In the tilting cradle of a reel gripper, two steel decks are welded to the top and bottom of a 60 mm square tube, and four M10 screws pass through both to hold an air cylinder. A spacer round each screw must keep the decks from being drawn together. Taking the tube's centre as datum, the screws stand 44.5 mm to either side of it, the tube's flanks are 30 mm out, and the decks' inner faces are nominally 60 mm apart, though welding shifts that a little. Each screw clamps with up to 30 kN. That makes 600 spacers a year, used indoors.

The spacer is a plain sleeve, 18 mm outside, 11 mm inside and 60 mm long. After chamfering, its end faces have an area of 132 mm², so 30 kN presses them at about 230 MPa, well under what drawn free-cutting bar yields at. It could be as much as 29 mm across before touching the tube. At 18 mm it leaves 5.5 mm, room to slide it in from the side.

The length matters more than the diameter. If it is short, the screw bends the decks; if long, it will not go in. Facing can only shorten it, and the welded gap may come out over 60 mm. So it is turned to 61 mm, then faced to suit the gap and chamfered; the program draws it at the nominal 60 mm.

Free-cutting steel suits a small part turned from bar, 600 times a year. A 0.3 mm chamfer on its edges helps it in, and it is zinc plated.

CAD program (CadQuery, mm):

```python
"""Deck spacer. Faced to suit the welded decks.

The z axis is the screw's; z = 0 on the lower deck's inner face, 30 below the tube's centre.
"""

import cadquery as cq

CLEAR = {3: 3.4, 4: 4.5, 5: 5.5, 6: 6.6, 8: 9, 10: 11, 12: 13.5, 16: 17.5, 20: 22}
FRAME_W = 60
DECK_SPACER_D = 18

d = DECK_SPACER_D
bore = CLEAR[10]
length = FRAME_W
lead = 0.3

spacer = (
    cq.Workplane("XY")
    .circle(d / 2)
    .circle(bore / 2)
    .extrude(length)
    .edges("%CIRCLE")
    .chamfer(lead)
)

result = spacer
```
